Design the rear bumper of a 1,900 kg driverless truck that backs at up to 1.5 m/s. With x rearward, y right and z up, it meets these neighbours:

1. The body's rear face at x 1120, between y ±283. From there the corners slant forward to (1010, ±440). The bumper may bear on the rear face only, which is open between y ±140 up to z 250.
2. A compact scanner, 64 × 64 mm, standing at (1156, 0) on z 90. Two M5 screws from below hold it, at y ±15.
3. A 10 mm hatch plate against the rear face, its lower edge at z 90, to be joined to the bumper. Four M10 screws hold it to the body, and it is cut out for the scanner between y ±36 up to z 174.
4. Two rubber strips, 40 mm high, 15 mm thick and about 430 mm long, bonded round the corners. They may not bend tighter than 20 mm inside.

Stay at least 40 mm above the floor and ahead of x 1210. Extra weight is welcome here. The need is 150 a year.

At 1.5 m/s the empty truck brings ½ × 1,900 × 1.5² = 2.1 kJ to a knock. Since weight at the tail is useful, I choose a solid bar over a folded box: S355 plate, 40 mm thick, flame-cut to its outline. It weighs about 18 kg.

It lies from z 50 to 90, so its top is the scanner's seat and its edge matches the rubber's height. It bears on the flat rear face and stands 2 mm clear of the slanted corners, so there is one plane of contact.

The edge behind the rubber lies at x 1175, with 20 mm corner radii for the strips. Between the strips a nose runs out to x 1190. The scanner's rear edge is at 1188, so without the nose it would overhang.

Two 5.5 mm holes take the scanner's screws. The hatch is welded on top, and both are powder coated together.

CAD program (FreeCAD, mm):

```python
"""Bumper. It bears on the body's rear face, and stands clear of its slanted corners."""

import math
import FreeCAD as App
import Part
from FreeCAD import Vector


def cosd(angle):
    return math.cos(math.radians(angle))


def tand(angle):
    return math.tan(math.radians(angle))


CLEAR = {3: 3.4, 4: 4.5, 5: 5.5, 6: 6.6, 8: 9, 10: 11, 12: 13.5, 16: 17.5, 20: 22}  # ISO 273 medium


def grid(us, vs):
    return [(u, v) for u in us for v in vs]


def pair(u, about=0):
    return (about - u, about + u)


def outline(points, z=0):
    """A face through corners (u, v) or (u, v, radius)."""
    corners = [Vector(p[0], p[1], z) for p in points]
    arcs, ends = [], []
    for i, p in enumerate(points):
        corner = corners[i]
        if len(p) == 3 and p[2]:
            r = p[2]
            back = (corners[i - 1] - corner).normalize()
            ahead = (corners[(i + 1) % len(corners)] - corner).normalize()
            half_angle = back.getAngle(ahead) / 2
            reach = r / math.tan(half_angle)
            start, end = corner + back * reach, corner + ahead * reach
            middle = corner + (back + ahead).normalize() * (r / math.sin(half_angle) - r)
            arcs.append(Part.Arc(start, middle, end).toShape())
            ends.append((start, end))
        else:
            arcs.append(None)
            ends.append((corner, corner))
    edges = []
    for i, arc in enumerate(arcs):
        if arc:
            edges.append(arc)
        edges.append(Part.LineSegment(ends[i][1], ends[(i + 1) % len(ends)][0]).toShape())
    return Part.Face(Part.Wire(edges))


def beside(path, by):
    """The open path moved to its left."""
    ways = [(Vector(*b, 0) - Vector(*a, 0)).normalize() for a, b in zip(path, path[1:])]
    lefts = [Vector(-w.y, w.x, 0) for w in ways]
    mitres = [(a + b) * (1 / (1 + a.dot(b))) for a, b in zip([lefts[0], *lefts], [*lefts, lefts[-1]])]
    return [(p[0] + by * m.x, p[1] + by * m.y) for p, m in zip(path, mitres)]


def holes(shape, z, spots, d, depth):
    """The shape with plain holes, upwards from z."""
    return shape.cut([Part.makeCylinder(d / 2, depth, Vector(u, v, z)) for u, v in spots])


BODY_Y = 440
CORNER_X = 1010
BODY_REAR, CORNER_ANGLE = 1120, 55  # rear wall
REAR_Y = BODY_Y - (BODY_REAR - CORNER_X) * tand(CORNER_ANGLE)
CORNER_R = 25
BUMPER_Z, BUMPER_T, BUMPER_REAR, BUMPER_Y, BUMPER_GAP = 50, 40, 1190, 460, 2
BUMPER_NOSE_Y = 120  # between its two rubber strips the steel runs out under the rear scanner
BUMPER_RIM, BUMPER_STRIP_T, BUMPER_STRIP_R = [(CORNER_X + 10, -BUMPER_Y), (1080, -BUMPER_Y), (BUMPER_REAR, -320), (BUMPER_REAR, -BUMPER_NOSE_Y)], 15, 20
SCANNER_SCREWS = 15
REAR_SCANNER_X = 1156


def scanner_screws():
    return grid([0], pair(SCANNER_SCREWS))


gap = BUMPER_GAP / cosd(CORNER_ANGLE)
inner = [(BODY_REAR, -REAR_Y - gap, CORNER_R), (CORNER_X + 10, 10 * tand(CORNER_ANGLE) - BODY_Y - gap)]
tip, a, b, end = beside(BUMPER_RIM, BUMPER_STRIP_T)
nose = BUMPER_GAP - BUMPER_NOSE_Y
half = [*inner, tip, (*a, BUMPER_STRIP_R), (*b, BUMPER_STRIP_R), (end[0], nose, BUMPER_GAP), (BUMPER_REAR, nose, 5)]
bumper = outline(half + [(x, -y, *r) for x, y, *r in half[::-1]], BUMPER_Z).extrude(Vector(0, 0, BUMPER_T))
bumper = holes(bumper, BUMPER_Z, [(REAR_SCANNER_X + u, v) for u, v in scanner_screws()], CLEAR[5], BUMPER_T)

result = bumper
Part.show(result)
```
